A dancing robot's battery slides into a tray in its back, and needs a door that the crew opens by hand between indoor shows. Take x from the mid-plane, z from the opening's low edge and y outward from the tray's mouth: the opening has corners (x, z) at (±30, 0), (±70, 18) and (±70, 116), and is 0.3 mm larger than that all round. The robot's skin lies at y = 4.7 mm at the bottom and 6.9 at the top; the tray has M4 threads at (±39, 16) and (0, 106), flush with its mouth. The 1.06 kg pack's rear face lies at y = 0 from z = 22 to 100 and must be pressed onto foam pads at z = 29.5 and 92.5, through landings of 3 g; its strap stands 2 mm proud from z = 51 to 71. Cooling air passes the door's low end and must not rise straight up behind the pack. Five are needed a year.

The door must continue the skin, hold the pack and steer air, all in one piece. At five a year I have it laser-sintered in PA12: the low screw bosses stand 2 mm proud of the skin, so it has no flat outer face to lie on, and the powder carries it.

- Skin: 2.5 mm thick and 0.3 mm inside the nominal outline, which leaves a 0.6 mm gap to the opening.
- Ribs: two, 8 mm high, run across the inside at the pads' heights and end at y = 0. They press the pack straight onto its pads and block the way up behind it. The landing load is only 1.06 × 9.81 × 3 = 31 N. The strap lies between them.
- Screw bosses: three, 14 mm across, from y = 0 to 7. They bear on the tray, so tightening does not bend the skin, and give thumb screws a square seat although the skin leans. Holes are 4.5 mm.
- Air: six slots of 27 × 3.5 mm at the low end, below the lower rib.

The part in CadQuery (millimetres):

```python
"""Battery hatch, in the robot's coordinates: the brief's y = 0 and z = 0 lie at y = 63 and z = 128 here."""

import cadquery as cq

PLAY = 0.3
CLEARANCE = {2.5: 2.9, 3: 3.4, 4: 4.5}
TORSO_ROWS = [(40, 72, -87, 66), (250, 114, -71, 70)]
CREASE_R = 14
BACK_BEVEL = 22
WALL = 2.5
BACK_Y = TORSO_ROWS[-1][3]
FRAME_RIB = (0, 8)
VENT = (27, 3.5)
HATCH_VENTS = [(15, z) for z in (134, 140, 146)]
BATTERY = (136, 49, 78)
BATTERY_Z = 189
PAD, PAD_SPAN = (80, 8, 5), 63  # foam strips, squeezed by a third
TRAY_FLOOR = 6
HATCH_OUTLINE = [(30, 128), (70, 146), (70, 244)]
HATCH_SCREWS = [(-39, 144), (39, 144), (0, 234)]
THUMB_HEAD = (16, 3.5)
TRAY_MOUTH = FRAME_RIB[1] + TRAY_FLOOR + BATTERY[1]
FAR = 400


def whole(half):
    """A symmetric outline from its half at +x."""
    return [*half, *[(-x, y) for x, y in reversed(half)]]


def torso_back(wall=0):
    """The torso's outer shape at the back on the +x side, or the room behind a wall."""
    (z, half, _, back), (top, top_half, _, top_back) = TORSO_ROWS
    plan = (
        cq.Workplane("XY", origin=(0, 0, z))
        .polyline([(-FAR / 2, 0), (half, 0), (half, back - BACK_BEVEL), (half - BACK_BEVEL, back), (-FAR / 2, back)])
        .close()
    )
    if wall:
        plan = plan.offset2D(-wall, "intersection")
    wire = plan.val()
    wire = wire.fillet2D(CREASE_R - wall, wire.Vertices())
    # the back corner keeps its shape and moves along a straight slanted line
    rise = cq.Vector(top_half - half, top_back - back, top - z)
    return cq.Workplane(obj=cq.Solid.extrudeLinear(wire, [], rise))


# the two ribs that stay press the pack onto its pads, and keep the air from rising straight up behind it
ribs = (
    cq.Workplane("XZ", origin=(0, TRAY_MOUTH, 0))
    .pushPoints([(0, BATTERY_Z + k * PAD_SPAN / 2) for k in (-1, 1)])
    .rect(2 * FAR, PAD[1])
    .extrude(-FAR)
)
hollow = torso_back(WALL).cut(ribs)

plate = (
    cq.Workplane("XZ", origin=(0, 40, 0))
    .polyline(whole(HATCH_OUTLINE))
    .close()
    .offset2D(-PLAY, "intersection")
    .extrude(-60)
    .edges("|Y")
    .fillet(3 - PLAY)
)
right_side = cq.Workplane("XY").box(FAR, FAR, FAR, centered=(False, True, False))
half_hatch = plate.intersect(right_side).intersect(torso_back()).cut(hollow)

bosses = (
    cq.Workplane("XZ", origin=(0, TRAY_MOUTH, 0))
    .pushPoints(HATCH_SCREWS)
    .circle((THUMB_HEAD[0] - 2) / 2)
    .extrude(-(BACK_Y - TRAY_MOUTH))
)
screw_holes = cq.Workplane("XZ").pushPoints(HATCH_SCREWS).circle(CLEARANCE[4] / 2).extrude(-FAR)
vents = cq.Workplane("XZ").pushPoints(whole(HATCH_VENTS)).slot2D(*VENT).extrude(-FAR)

hatch = (
    half_hatch
    .union(half_hatch.mirror("YZ"))
    .union(bosses)
    .cut(screw_holes)
    .cut(vents)
)

result = hatch
```
